Top cover of a 210 g camera quadcopter's body. Datum: ground under the centre; x left, y to the tail, z up; mm.

- Lower body's rim: z 36 ahead of y -12, falling to z 15.3 at y 20, then level. From y -58 to -48.4 the open front arms' stops stand up out of it to z 38.8, at x ±26.9 to ±31.6.
- A separate nose piece meets this cover at y -73.
- Four hollow hinge posts at x ±25.1, y ±41.7, bore 3.75, with 1.9 holes in their seats at z 35.5 (front) and 6.8 (rear). Their tips need sideways support. Keep the arm sleeves down; they end at z 48.0 and 22.0 and need 0.1 clearance.
- Further 1.9 holes at x ±24, y -63, z 36.
- Front arms, 10 wide, top at z 47.6, swing 107 degrees rearward and stop on this cover.
- Their detent leaves, springs on edge at x ±17, y -66.7 to -31.7, top at z 38.7, lie in seats that are open above. Keep them down.
- Battery, 32.8 wide, top at z 30 with 3 mm bevels, leaves at y 59. Its latch, 9 wide, rises to z 31 at y 56.8 and catches behind this cover's tail wall, which alone keeps the battery in.
- On the centre line: sensor plinth with screws at y -39 and -12.2, its 16.6 x 19 well at y -25.6; button of 8.6 at y 7.5; light strip, 2.4 x 25, at y 33.3.
- Electronics below need air.
- 60,000 a year.

The cover closes the body and also finishes four hinges, so most of its shape hangs on the inside. It is injection moulded in ABS with 1.4 mm walls.

A boss, 3.6 mm at its tip, goes down into each hinge post and takes a tapping screw from below. It props the post where the arm pulls on it. Crossed ribs round the boss end 0.1 mm above the sleeve and keep the arm from lifting.

The front arms' windows run down to the seam and their edges lean 3 degrees. The mould halves can shut on each other there, without a side core, and the folded arm stops on the same edge. The battery opening has bevelled top corners like the battery, so a pack turned over won't enter.

Slots along the top let air through and come out with the main pull. The eight slanted louvres in each cheek face sideways, so each cheek needs a side core. The last two louvres, at the arm's window, are blind.

The model, in FreeCAD:

```python
"""Upper shell."""

import math
import FreeCAD as App
import Part
from FreeCAD import Vector

MOTOR_X, MOTOR_Y = 103, 78
ARM_LENGTH, ARM_SWEEP = 86, 25
FOLD = 107
HINGE_X = MOTOR_X - ARM_LENGTH * math.cos(math.radians(ARM_SWEEP))
HINGE_Y = MOTOR_Y - ARM_LENGTH * math.sin(math.radians(ARM_SWEEP))
END_SIGN = {"front": -1, "rear": 1}
BACK_WALL = 1.4
WALL = 1.2
DRAFT = 0.7
SIDE_DRAFT = 2
PLAY = 0.2
SHUT_DRAFT = 3  # the edges of windows at which the mould's halves shut on each other
ROOT_R = 0.4
BOSS_D = 3.6
PILOT_D = 1.35
CLEAR_D = 1.9
NOSE_Y = -73
TAIL_Y = 59
SEAM = {"front": 36, "rear": 15.3}
SEAM_LINE = [(-12, SEAM["front"]), (20, SEAM["rear"])]  # y, z: where the seam runs down the flank
BACK_ROWS = [
    (-76, 41.6, 14, 19.2, 51.3, 27.5, 50.7, 30.6, 41),
    (-58, 49.4, 14, 18, 53, 27.2, 52.6, 31.3, 42.5),
    (-44, 52, 13, 16.8, 54.4, 27, 54.2, 31.6, 48.5),
    (-30, 53.6, 11.5, 15.3, 54.6, 24.3, 53.8, 29.5, 48.6),
    (-14, 54.2, 9.5, 13.3, 54, 19, 52, 23.2, 46),
    (2, 54.2, 7.5, 12, 53.5, 17.5, 50.8, 21.4, 44),
    (20, 52.3, 6, 11.5, 51.6, 18, 49, 21.3, 42),
    (45, 49.4, 6, 11.5, 48.6, 18.2, 46, 21.2, 40),
    (53, 48, 6, 11.3, 47.2, 17.4, 44.6, 20.3, 39),
    (61, 44.2, 6, 10.5, 43.5, 15.2, 41.4, 17.8, 37),
]
FAIRING_ROWS = [(13, 33.3, 12, 35, 49.5, 58), (20, 32.6, 13, 35.5, 49.5, 58), (27, 28.8, 19, 37, 48.5, 56.5), (35, 19.5, 30, 39, 47, 52)]
BONNET_X, BONNET_FLOOR = 14.4, [(-77, 40), (-58, 47.4)]  # the sunken panel between the horns: half width; y, z
GRILLE_Y, GRILLE_COUNT, GRILLE_PITCH = -57.2, 11, 2.4
CHEEK_VENT_COUNT, CHEEK_VENT_FIRST, CHEEK_VENT_STEP = 8, (-65.5, 42.4), (2.35, 0.72)
TAIL_VENT_COUNT, TAIL_VENT_FIRST, TAIL_VENT_STEP = 7, (15.4, 34.4), (-0.75, 2.4)
BUTTON_Y, BUTTON_D, BUTTON_TOP, BUTTON_SEAT = 7.5, 8.6, 54.3, 50.6
STRIP_AT = App.Placement(Vector(0, 33.3, 50.8), App.Rotation(Vector(1, 0, 0), -6.6))
STRIP_LENGTH, STRIP_WIDTH, STRIP_SEAT = 25, 2.4, -1.8
NOSE_SCREW = (24, -63)
ARM_WIDTH, ARM_CORNER, DRUM_R, CAP_RISE = 10, 2, 6.8, 2.1
JOURNAL_DRAFT = 0.55
COLLAR_R = 4.9
END_PLAY = 0.15
SLEEVE_DROP = 1
SLEEVE_RISE = {"front": 0.4, "rear": 7}
ROOT_FLOOR = 2.5
STOP_FROM = 5.7
ARM_ROWS = {
    "front": [(0, 36.3, 45.5), (8, 36.3, 45.5), (74, 30.4, 39.6), (80, 30.4, 39.6)],
    "rear": [(0, 7.6, 12.9), (10, 7.6, 12.9), (17, 5, 12.9), (74, 3.7, 12.9), (80, 3.7, 12.9)],
}
LEAF_WIDTH = 3
LEAF_OFF = 7.8
LEAF_SPANS = (9, -24)
NECK_Y = -25.6
SPIGOT_SIZE = (14.4, 16.8)
PLINTH_SCREW_Y, PLINTH_SEAT = (-39, -12.2), 49.6
PACK_X = 16.4
PACK_Z = (15.4, 30)
PACK_KEY = 3  # the lid's long edges are bevelled, and the tail's window with them: the pack enters one way up only
TUNNEL_X = PACK_X + 0.3
TUNNEL_ROOF = PACK_Z[1] + 0.3


def tan(degrees):
    return math.tan(math.radians(degrees))


def polar(r, degrees, x=0, y=0):
    return x + r * math.cos(math.radians(degrees)), y + r * math.sin(math.radians(degrees))


def outline(points, blend=0):
    """A closed wire through points in space; blend is how far each corner is rounded off."""
    points = [Vector(*p) for p in points]
    blends = blend if isinstance(blend, (list, tuple)) else [blend] * len(points)
    corners = []
    for k, (p, b) in enumerate(zip(points, blends)):
        ways = points[k - 1] - p, points[(k + 1) % len(points)] - p
        corners.append([p + w * min(b / w.Length, 0.45) for w in ways])
    edges = []
    for k, (p, b) in enumerate(zip(points, blends)):
        if b:
            curve = Part.BezierCurve()
            curve.setPoles([corners[k][0], p, corners[k][1]])
            edges.append(curve.toShape())
        edges.append(Part.LineSegment(corners[k][1], corners[(k + 1) % len(points)][0]).toShape())
    return Part.Wire(edges)


def inward(points):
    """For each corner of a flat polygon, the step that moves both its sides in by 1."""
    pairs = list(zip(points, [*points[1:], points[0]]))
    hand = math.copysign(1, sum(a[0] * b[1] - a[1] * b[0] for a, b in pairs))
    normals = [Vector(a[1] - b[1], b[0] - a[0], 0).normalize() * hand for a, b in pairs]
    return [(normals[k - 1] + n) * (1 / (1 + normals[k - 1].dot(n))) for k, n in enumerate(normals)]


def inset(points, by):
    return [(p[0] + by * s.x, p[1] + by * s.y) for p, s in zip(points, inward(points))]


def between(rows, at):
    """The row at that station, on curves that pass through the given rows and never overshoot them."""
    k = max(i for i in range(len(rows) - 1) if i == 0 or rows[i][0] <= at)
    rates = [[(v - u) / (b[0] - a[0]) for u, v in zip(a, b)] for a, b in zip(rows, rows[1:])]
    slopes = [rates[0], *([2 * p * q / (p + q) if p * q > 0 else 0 for p, q in zip(a, b)] for a, b in zip(rates, rates[1:])), rates[-1]]
    h = rows[k + 1][0] - rows[k][0]
    t = (at - rows[k][0]) / h
    return [(1 + 2 * t) * (1 - t) ** 2 * a + t * (1 - t) ** 2 * h * p + t * t * (3 - 2 * t) * b + t * t * (t - 1) * h * q
            for a, b, p, q in zip(rows[k], rows[k + 1], slopes[k], slopes[k + 1])]


def along(line, at):
    """The height of a polyline, which runs on level past its ends."""
    for a, b in zip(line, line[1:]):
        if a[0] <= at <= b[0]:
            return a[1] + (b[1] - a[1]) * (at - a[0]) / (b[0] - a[0])
    return line[0][1] if at < line[0][0] else line[-1][1]


def flowing(section, first, last, count, blend, wall, axis):
    """A smooth loft along "y" or "z" through section(station); with wall, the room inside it."""
    wires = []
    for k in range(count):
        at = first + (last - first) * k / (count - 1)
        points, ahead, behind = section(at), section(at + 1), section(at - 1)
        moved = []
        for p, a, b, step in zip(points, ahead, behind, inward(points)):
            slope = Vector(a[0] - b[0], a[1] - b[1], 0).dot(step) / step.Length / 2
            reach = wall * math.hypot(1, slope)
            u, v = p[0] + step.x * reach, p[1] + step.y * reach
            moved.append((u, at, v) if axis == "y" else (u, v, at))
        wires.append(outline(moved, [b and max(b - 0.4 * wall, 0.4) for b in blend]))
    return Part.makeLoft(wires, True, False, False, 8)


def both_sides(half):
    return [*half, *((-x, z) for x, z in reversed(half))]


def prism(points, root, tip, draft=DRAFT, blend=0):
    """A drafted prism along z: the outline holds at its tip and grows toward its root."""
    grown = inset(points, -abs(tip - root) * tan(draft))
    return Part.makeLoft([outline([(*p, z) for p in ring], blend) for ring, z in ((grown, root), (points, tip))], True, True)


def oblong(x0, x1, y0, y1):
    return [(x0, y0), (x1, y0), (x1, y1), (x0, y1)]


def centred(size, x=0, y=0):
    return oblong(x - size[0] / 2, x + size[0] / 2, y - size[1] / 2, y + size[1] / 2)


def bevelled(size, x, y, corner):
    w, h = size[0] / 2, size[1] / 2
    return [(x + u, y + v) for u, v in both_sides([(w - corner, h), (w, h - corner), (w, corner - h), (w - corner, -h)])]


def rib(x0, x1, y0, y1, root, tip, draft=DRAFT):
    return prism(oblong(x0, x1, y0, y1), root, tip, draft)


def block(x0, x1, y0, y1, z0, z1):
    return Part.makeBox(x1 - x0, y1 - y0, z1 - z0, Vector(x0, y0, z0))


def peg(x, y, root, tip, d, draft=DRAFT):
    """A drafted post or core pin along z, d across at its tip."""
    height = abs(tip - root)
    return Part.makeCone(d / 2 + height * tan(draft), d / 2, height, Vector(x, y, root), Vector(0, 0, tip - root))


def pilot(x, y, mouth, floor, d=PILOT_D):
    """A cored hole for a tapping screw, with its lead-in."""
    lead_in = Part.makeCone(d / 2 + 0.3, d / 2, 0.31, Vector(x, y, mouth - 0.01))
    return lead_in.fuse(Part.makeCylinder(d / 2, floor - mouth - 0.3, Vector(x, y, mouth + 0.3)))


def across(points, axis, reach=200):
    """A profile drawn through everything along "x" (points are y, z) or "y" (points are x, z)."""
    ring = [(-reach, *p) if axis == "x" else (p[0], -reach, p[1]) for p in points]
    return Part.Face(outline(ring)).extrude(Vector(2 * reach, 0, 0) if axis == "x" else Vector(0, 2 * reach, 0))


def beyond(line, side, axis):
    """All that lies above (1) or below (-1) a seam."""
    line = [(-300, line[0][1]), *line, (300, line[-1][1])]
    return across([*line, (300, side * 300), (-300, side * 300)], axis)


def paired(*solids):
    return [*solids, *(s.mirror(Vector(0, 0, 0), Vector(1, 0, 0)) for s in solids)]


def creases(solid, where, hollow=False):
    """The edges at which two faces meet in a ridge, or with hollow in a valley; where chooses them by their middles, taken on the left side."""
    chosen = []
    for edge in solid.Edges:
        if edge.Degenerated:
            continue
        p = edge.valueAt(edge.getParameterByLength(edge.Length / 2))
        if not where(abs(p.x), p.y, p.z):
            continue
        faces = solid.ancestorsOfType(edge, Part.Face)
        if len(faces) != 2:
            continue
        a, b = [face.normalAt(*face.Surface.parameter(p)) for face in faces]
        if a.getAngle(b) > math.radians(20) and solid.isInside(p + (a - b).normalize() * 0.05, 1e-6, True) == hollow:
            chosen.append(edge)
    return chosen


def flank_x(y, z):
    x, top = between(BACK_ROWS, y)[7:]
    return x + (top - z) * tan(SIDE_DRAFT)


def seam_x(y):
    return flank_x(y, along(SEAM_LINE, y))


def back_section(y):
    _, spine_z, spine_x, *rest = between(BACK_ROWS, y)
    return both_sides([(spine_x, spine_z), *zip(rest[::2], rest[1::2]), (flank_x(y, 10), 10)])


def swelling(rows, inner=14):
    def section(z):
        _, x, leaves, front, rear, returns = between(rows, z)
        return [(inner, leaves), (x, front), (x, rear), (inner, returns)]
    return section


def upper_skin(wall=0.0):
    """The upper shell's outer body; with wall, the room inside it."""
    back = flowing(back_section, BACK_ROWS[0][0], BACK_ROWS[-1][0], 22, [0, 0, 0.9, 1.4, 0, 0, 1.4, 0.9, 0, 0], wall, "y")
    fairing = flowing(swelling(FAIRING_ROWS), FAIRING_ROWS[0][0], FAIRING_ROWS[-1][0] - wall, 7, [0, 5.5, 5.5, 0], wall, "z")
    tail = across([(TAIL_Y - wall - (z - SEAM["rear"]) * tan(SIDE_DRAFT), z) for z in (0, 70)] + [(80, 70), (80, 0)], "x")
    (y0, z0), (y1, z1) = BONNET_FLOOR
    bonnet = across([(y0 - 3, z0 - 1.17 - wall * 1.1), (y1 + wall, z1 - wall * 0.7), (y1 + wall + 1, 60), (y0 - 3, 60)], "x")
    bonnet = bonnet.common(rib(-BONNET_X - wall, BONNET_X + wall, -90, 0, 62, 36, 1))
    return back.cut(bonnet).fuse(paired(fairing)).cut(tail)


def upper_room():
    """The room inside the upper shell, rounded where the walls meet."""
    room = upper_skin(BACK_WALL)
    return room.makeFillet(BACK_WALL / 2, creases(room, lambda x, y, z: z > SEAM["rear"] and (y > TAIL_Y - 3 or NOSE_Y < y < GRILLE_Y - 3 and x < BONNET_X + 3)))


def hinge_at(end):
    return HINGE_X, END_SIGN[end] * HINGE_Y


def root_heights(end):
    _, bottom, seam = ARM_ROWS[end][0]
    return bottom, seam, seam + CAP_RISE


def sleeve_heights(end):
    bottom, _, top = root_heights(end)
    return bottom - SLEEVE_DROP, top + SLEEVE_RISE[end]


def about_hinge(end, points, swing=0):
    """Points along and across the left arm, as they lie in the body when it has folded that far."""
    x, y = hinge_at(end)
    turned_points = [polar(t, swing - ARM_SWEEP + 90, *polar(s, swing - ARM_SWEEP)) for s, t in points]
    return [(x + u, y - END_SIGN[end] * v) for u, v in turned_points]


def shut_line(end):
    """Height and half width of the line along which the shut arm meets its window's leaning edge: its seam in front, the foot of its flank at the rear."""
    bottom, seam, _ = root_heights(end)
    z = seam if end == "front" else bottom + ARM_CORNER
    return z, ARM_WIDTH / 2 - (seam - z) * tan(SIDE_DRAFT)


def arm_window(end):
    """The window that the left arm sweeps in the shell; the shut arm stops on its edge."""
    level, half = shut_line(end)
    (knee, _, high), (far, _, low) = ARM_ROWS[end][1:3]
    skew = (high - low) / (far - knee) * tan(SHUT_DRAFT)  # the edge follows the seam as it falls, so that the arm bears along its length
    points = [*about_hinge(end, [(0, -half - 0.3), (16, -half - 0.3), polar(34, 70)]), *about_hinge(end, [(s, half + 0.02 - skew * (s - knee)) for s in (34, 0)], FOLD)]
    bottom, _, top = root_heights(end)
    root, tip = (SEAM[end] - 3, top + 0.3) if end == "front" else (SEAM[end] + 3, bottom - 0.3)
    sweep = prism(inset(points, abs(tip - level) * tan(SHUT_DRAFT)), root, tip, SHUT_DRAFT)
    return sweep.fuse(peg(*hinge_at(end), root, tip, 2 * DRUM_R + 0.6)).removeSplitter()


def pocket_wall(end, root):
    """Closes the left arm's pocket toward the inside; the shut arm lies against it."""
    half = ARM_WIDTH / 2
    return prism(about_hinge(end, oblong(7.4, 32, half - 0.2, half + 1.5), FOLD), root, 34 if end == "front" else 21, 0.55)


def stop_side(end):
    """Half the arm's width at the top of its floor."""
    bottom, seam, _ = root_heights(end)
    return ARM_WIDTH / 2 - (seam - bottom - ROOT_FLOOR) * tan(SIDE_DRAFT)


def stop_outline(end):
    """The block on which the open left arm stops; in front a tab of the wall backs it."""
    face = -stop_side(end) - 0.02
    if end == "rear":
        return about_hinge(end, oblong(STOP_FROM, 12, face, face - 3))
    near, far, behind = about_hinge(end, [(STOP_FROM, face), (9.5, face), (STOP_FROM, face - 3)])
    heel = far[1] - 8
    return [near, far, (seam_x(heel) - 0.1, heel), (seam_x(heel) - 2.3, heel), behind]


def stop_notch():
    """Room in the upper shell's rim for the front left stop."""
    _, (x, first), (_, last), *_ = stop_outline("front")
    return rib(x - 3.5, x + 2, first + 2, last - 0.3, SEAM["front"] - 3, root_heights("front")[0] + ROOT_FLOOR + PLAY, SHUT_DRAFT)


def upper_nose_cut():
    return across([(NOSE_Y - 0.36, 0), (NOSE_Y + 0.24, 60), (-90, 60), (-90, 0)], "x")


def button_hole():
    return peg(0, BUTTON_Y, BUTTON_TOP + 1, BUTTON_SEAT, BUTTON_D + 0.3)


def pack_bevels(grow=0.0):
    """The two corners that the battery's lid lacks."""
    x, z = PACK_X - PACK_KEY + grow * math.sqrt(2), PACK_Z[1]
    return paired(across([(x - 2, z + 2), (x + 7, z + 2), (x + 7, z - 7)], "y"))


def pack_window():
    return rib(-TUNNEL_X, TUNNEL_X, TAIL_Y - 4, TAIL_Y + 3, 10, TUNNEL_ROOF, SHUT_DRAFT).cut(pack_bevels(0.3))


def cheek_vents():
    """The louvres in the left cheek, which a side core forms. The last two, at the arm's window, are blind."""
    places = [[a + k * s for a, s in zip(CHEEK_VENT_FIRST, CHEEK_VENT_STEP)] for k in range(CHEEK_VENT_COUNT)]
    root, tip = 36, 26.2
    slots = []
    for y, z in places:
        points = [(y + 0.1, z - 2), (y + 1.2, z - 2), (y - 0.1, z + 2), (y - 1.2, z + 2)]
        grown = inset(points, -(root - tip) * tan(DRAFT))
        slots.append(Part.makeLoft([outline([(x, *p) for p in ring]) for ring, x in ((grown, root), (points, tip))], True, True))
    skin = upper_skin(0.4)
    return [*slots[:-2], *(slot.cut(skin) for slot in slots[-2:])]


def top_vents():
    places = [[a + k * s for a, s in zip(TAIL_VENT_FIRST, TAIL_VENT_STEP)] for k in range(TAIL_VENT_COUNT)]
    tail = [block(x - 2.4, x + 2.4, y - 0.5, y + 0.5, 42.4, 55) for x, y in places]
    bars = [(k - (GRILLE_COUNT - 1) / 2) * GRILLE_PITCH for k in range(GRILLE_COUNT)]
    nose = [block(x - 0.5, x + 0.5, GRILLE_Y - 1.4, GRILLE_Y + 1.2, 45, 55) for x in bars]
    return [*paired(*tail), *nose]


def plinth_cups():
    return [peg(0, y, 60, PLINTH_SEAT, BOSS_D + 0.3) for y in PLINTH_SCREW_Y]


def leaf_z(end):
    return root_heights(end)[0] + ROOT_FLOOR - 0.1 - LEAF_WIDTH


def leaf_ends():
    """Along y from the leaf's nose: each post, and the way from it to the leaf's end."""
    return [(span, math.copysign(1, span)) for span in LEAF_SPANS]


def leaf_keepers(end, root):
    """Two ribs that end just over the left detent leaf and keep it in its seat; in front, one of them joins the pocket's wall."""
    x, y = hinge_at(end)
    face, tip = x - LEAF_OFF, leaf_z(end) + LEAF_WIDTH + PLAY
    return [rib(face - 0.4, face + (3 if end == "front" and s > 0 else 1), y + span - s * 0.8, y + span + s * 0.7, root, tip) for span, s in leaf_ends()]


def hinge_boss(end):
    """The boss that goes down into the left journal and props its tip, and the crossed ribs that keep the arm down."""
    x, y = hinge_at(end)
    top, roof = sleeve_heights(end)[1] + END_PLAY - 0.05, 56
    ribs = [prism(centred(size, x, y), roof, top) for size in ((1.3, 2 * COLLAR_R), (2 * COLLAR_R - 0.8, 1.3))]
    boss = peg(x, y, roof, root_heights(end)[0] - 0.8, BOSS_D, JOURNAL_DRAFT).fuse(ribs)
    return boss.cut(block(x - 6, x + 6, y - 6, y + 6, top - 1, 60).cut(upper_skin(WALL / 2)))


inner = [peg(*NOSE_SCREW, 56, SEAM["front"], BOSS_D), *leaf_keepers("front", 56), pocket_wall("front", 56)]
middle = [peg(0, y, 56, PLINTH_SEAT - WALL, BOSS_D + 2.6) for y in PLINTH_SCREW_Y]
middle += [peg(0, BUTTON_Y, 56, BUTTON_SEAT, BUTTON_D + 2.6), block(-3, 3, -14.5, 14.5, STRIP_SEAT, 1).transformed(STRIP_AT.toMatrix())]
room = upper_room().cut([*paired(*inner), *middle])

skin = upper_skin()
shell = skin.makeFillet(BACK_WALL / 2, creases(skin, lambda x, y, z: z > SEAM["rear"], hollow=True))
shell = shell.cut(room)
shell = shell.cut([beyond(SEAM_LINE, -1, "x"), upper_nose_cut()])
# Windows for the front arms and the battery; the front hinge bosses stand in the arms' windows, and all four reach below the seam
shell = shell.cut([*paired(arm_window("front"), stop_notch()), pack_window()])
shell = shell.makeFillet(ROOT_R, creases(shell, lambda x, y, z: HINGE_X - 6 < x < HINGE_X - 3 and 10 < y + HINGE_Y < 27 and z > root_heights("front")[2], hollow=True))  # the pockets' walls
shell = shell.fuse(paired(*(hinge_boss(end) for end in END_SIGN))).removeSplitter()
shell = shell.cut([*paired(*cheek_vents()), *top_vents()])
# Openings for the turret's plinth, the power button and the light strip
shell = shell.cut([
    *plinth_cups(), *(peg(0, y, 47, PLINTH_SEAT + 1, CLEAR_D) for y in PLINTH_SCREW_Y),
    prism(bevelled([s + 3.2 for s in SPIGOT_SIZE], 0, NECK_Y, 1), 50, 58, 0),
    button_hole(),
    prism(centred((STRIP_WIDTH + 0.2, STRIP_LENGTH + 0.2)), -3, 2, 0, 1).transformed(STRIP_AT.toMatrix()),
])
tips = [(*hinge_at(end), root_heights(end)[0] - 0.8) for end in END_SIGN] + [(*NOSE_SCREW, SEAM["front"])]
shell = shell.cut(paired(*(pilot(x, y, z, z + 5.6) for x, y, z in tips)))

result = shell
Part.show(result)
```
